- Job: on a fixed wheel axle, hold a ball bearing's inner ring 41 mm from the suspension arm, and give the wheel's lip seal a surface to run on.
- Datum: the arm's outer face, z outward along the axle.
- Axle: 25 mm, passes right through. One nut clamps bearing, this part and arm together.
- Arm: aluminium, with a keyway that reaches 15.8 mm from the axis.
- Bearing 6005: inner ring about 32 mm across its shoulder, face at z 41.
- Seal: for a 32 mm shaft, lip between z 33 and 38, turning at up to 132 rpm.
- Room: a brake with a 46 mm hole up to z 19, then a turning hub with a 34 mm bore.
- Wheel load 700 N, acting at z 85; indoor floors, some wet.
- 400 a year.

The clamped length and the seal set most of this part; what remains is how it meets the soft arm. A plain 32 mm sleeve would end 0.2 mm outside the arm's keyway and press on only about 285 mm² of aluminium. I give it a flange of 44 mm, 4 mm thick, which bears on about 1,000 mm² and reaches 6 mm past the keyway. It still clears the brake's hole by 1 mm all round.

It is turned from C45 bar and parted off, then the flange is faced in a collet so that both ends are square to the bore. The land is ground to 31.95 mm for the lip. At 132 rpm the lip slides at only 0.22 m/s, so I leave the steel unhardened.

The bore is 25.05 mm and slides on the axle. The last 1.5 mm taper to 31 mm, which leads the seal on and keeps the end face on the bearing's inner ring. The part is blackened against rust.

CAD program (CadQuery, mm):

```python
"""Axle spacer."""

import cadquery as cq

DRUM_FROM = 53
BEARING_W = 12
SEAL_BORE = 32
AXLE_FLANGE = 44
AXLE_FLANGE_T = 4
AXLE_D = 25
AXLE_SPACER = [
    (AXLE_D + 0.05, 0),
    (AXLE_FLANGE, 0),
    (AXLE_FLANGE, AXLE_FLANGE_T),
    (SEAL_BORE - 0.05, AXLE_FLANGE_T),
    (SEAL_BORE - 0.05, DRUM_FROM - BEARING_W - 1.5),
    (SEAL_BORE - 1, DRUM_FROM - BEARING_W),
    (AXLE_D + 0.05, DRUM_FROM - BEARING_W),
]

result = (
    cq.Workplane("XZ")
    .polyline([(d / 2, z) for d, z in AXLE_SPACER])
    .close()
    .revolve(360, (0, 0, 0), (0, 1, 0))
)
```
